The rear third of a delivery vehicle's roof has to lift off for access and carry the radio antennas. x runs from the centre line, y from the rear edge forward.

- The body is 780 wide, with 100 corner radii; the next panel begins at y 471
- M4 posts below: y 24 at x ±58, ±174, ±290; x ±366 at y 100, 218, 336; y 454 at x 0, ±122, ±244, ±366
- The posts hold the panel 2 above its frame, on foam
- Antennas with M12 studs at (15, 150), (305, 105) and (241, 105), 0.25 kg in all
- An antenna cover on four M4 posts, at x −165 and 195, y 100 and 330
- Two spare M4 points at (−290, 285) and (−230, 200)
- Sun, rain and vibration; nobody stands on it
- One per vehicle, 200 a year

With posts and foam all round, the panel needs no folds of its own: it is a flat 1.5 mm sheet of 5052, 780 × 469 mm, cut by laser. It ends 2 mm short of its neighbour, so the joint can drain and the two never rub.

Nineteen 4.5 mm holes give M4 screws a quarter of a millimetre of play all round. The posts set the foam's squeeze, not the fitter's torque.

The antennas pass through 12.2 mm holes and are nutted from below. The cover's posts press into 7.1 mm holes, and the spare points take clinch nuts in 5.4 mm holes, since 1.5 mm is too thin to tap. Screws close the spare points until they are needed. All screws and antenna studs in the panel are bedded in sealant, since rain creeps past a dry thread.

The outer edges are broken on both faces before powder coating, because hands grip them when the panel comes off. How tight the foam stays between screws 122 mm apart is to be tested with water.

The part in OpenSCAD (millimetres):

```openscad
// Tail roof. x and y start at the vehicle's middle, so the rear edge lies at y = -650; z runs up from the panel's underside.

$fn = 96;
eps = 0.01;

SKIN = 1.5;
// clearance holes
CLEAR_M4 = 4.5;
CLEAR_M12 = 12.2;
CLINCH_HOLE_M4 = 5.4;
STANDOFF_D_M4 = 7.1;
WIDTH = 780;
CORNER = 100;
LENGTH = 1300;
SIDE = WIDTH / 2;
END = LENGTH / 2;
SEAM = 2;
ROOF_SEAM = 180;
ROOF_EDGE_SCREW = 24;
ROOF_SEAM_SCREW = 16;
// between screws 122 apart at most the foam lifts a panel by 0.2 of the 1 mm that it is squeezed
END_SPANS = 5;
SIDE_SPANS = 3;
SEAM_SPANS = 6;
COVER_AT = [15, -435];
COVER_POSTS = [for (x = [-180, 180], y = [-115, 115]) COVER_AT + [x, y]];
GNSS_AT = [15, -500];
LTE_AT = [305, -545];
STUB_ANTENNA_AT = [241, -545];
SPARE_POINTS = [[-290, -365], [-230, -450]];  // M4 fixing points for a beacon or a further antenna, shut by screws

// Two places, one on each side of a point, along x.
function ears(at, reach) = [at - [reach, 0], at + [reach, 0]];

function spaced(first, last, spans) = [for (k = [0:spans]) first + (last - first) * k / spans];

ROOF_SCREW_X = SIDE - ROOF_EDGE_SCREW;
END_SEAM_Y = ROOF_SEAM + ROOF_SEAM_SCREW;
SEAM_SCREW_X = spaced(-ROOF_SCREW_X, ROOF_SCREW_X, SEAM_SPANS);
SIDE_SCREW_Y = spaced(END_SEAM_Y, END - CORNER, SIDE_SPANS);
END_ROOF_SCREWS = concat(
    [for (x = spaced(CORNER - SIDE, SIDE - CORNER, END_SPANS)) [x, ROOF_EDGE_SCREW - END]],
    [for (x = SEAM_SCREW_X) [x, -END_SEAM_Y]],
    [for (k = [1:SIDE_SPANS]) each ears([0, -SIDE_SCREW_Y[k]], ROOF_SCREW_X)]
);

module holes(d, depth, at) {
    for (p = at)
        translate([p[0], p[1], -eps])
            cylinder(d = d, h = depth + 2 * eps);
}

// A roof panel from its seam to the end, drawn at the tail.
module end_roof() {
    difference() {
        linear_extrude(SKIN)
            difference() {
                offset(r = CORNER, $fn = 360)
                    square([WIDTH - 2 * CORNER, LENGTH - 2 * CORNER], center = true);
                translate([0, END - ROOF_SEAM - SEAM / 2])
                    square([WIDTH + 2 * eps, LENGTH], center = true);
            }
        holes(CLEAR_M4, SKIN, END_ROOF_SCREWS);
    }
}

difference() {
    end_roof();
    holes(CLEAR_M12, SKIN, [GNSS_AT, LTE_AT, STUB_ANTENNA_AT]);
    holes(STANDOFF_D_M4, SKIN, COVER_POSTS);
    holes(CLINCH_HOLE_M4, SKIN, SPARE_POINTS);
}
```
